A floor-standing grinding machine rests on four levelling feet, one under each corner of its welded steel frame. This part joins frame and foot.
- Datum: the foot's axis. The frame's outer faces lie 45 mm from it on two adjacent sides.
- Foot: M20 stud reaching 35 mm into the part, locked by a nut and a 37 mm washer against the underside.
- Two 50 x 50 mm rails leave the corner, flush with the outer faces and level with the underside. They are cut to suit.
- A 50 x 50 mm post stands in the outer corner, 50 mm above the underside.
- The cabinet's 2 mm painted sheet lies on both outer faces and bends round the upright corner between them, with an inner radius of 2 mm.
- Load: the machine weighs up to 800 kg. On an uneven floor two diagonal feet may carry it all, 800 × 9.81 / 2 = 3924 N each.
- Oily coolant may drip on it.
- 720 a year.

The foot's axis lies 45 mm in from the frame's outer faces. In a corner made of 50 mm tube that is 5 mm from the inner face, less than the thread's 10 mm radius, so the corner has to be a wider, solid piece.

The block is 80 x 80 mm. That puts 35 mm between the axis and the inner faces: 25 mm of steel beside the thread, and a full seat for the 37 mm washer. It is 50 mm high like the rails, so their faces line up for welding and the post stands level with the rails' tops.

The hole for the M20 thread runs right through. Over the 35 mm that the stud uses, the shear is 3924 / (π × 17.5 × 35) = 2 MPa, so strength doesn't decide the size.

S235 is flame-cut from plate and welds readily. The thread is tapped after welding, so that the heat can't pull it out of line. By then the post's wall stands over the hole's upper end. So the 17.5 mm core hole is drilled before welding, the post's seam is left out across it, and the tap goes in from below and stops 2 mm short of the post. With a lead of four pitches, 10 mm, that leaves 50 - 2 - 10 = 38 mm of full thread for the stud's 35 mm.

The part in OpenSCAD (millimetres):

```openscad
// Foot block. About the foot's thread; the frame's corner lies toward -x, -y.

$fn = 96;

SKIN = 2;  // painted sheet; every bend's inner radius is one thickness
FOOT_Y = 47;
FOOT_THREAD = 20;
TUBE = 50;
FOOT_BLOCK = 80;
CORNER_R = 3;
eps = 0.01;

module oblong(us, vs, radius) {
    translate([us[0], vs[0]])
        offset(r = radius)
            offset(delta = -radius)
                square([us[1] - us[0], vs[1] - vs[0]]);
}

module drill(d, span) {
    translate([0, 0, span[0] - eps])
        cylinder(d = d, h = span[1] - span[0] + 2 * eps);
}

sides = [SKIN - FOOT_Y, SKIN - FOOT_Y + FOOT_BLOCK];

difference() {
    linear_extrude(height = TUBE)
        oblong(sides, sides, CORNER_R);
    drill(FOOT_THREAD, [0, TUBE]);
}
```
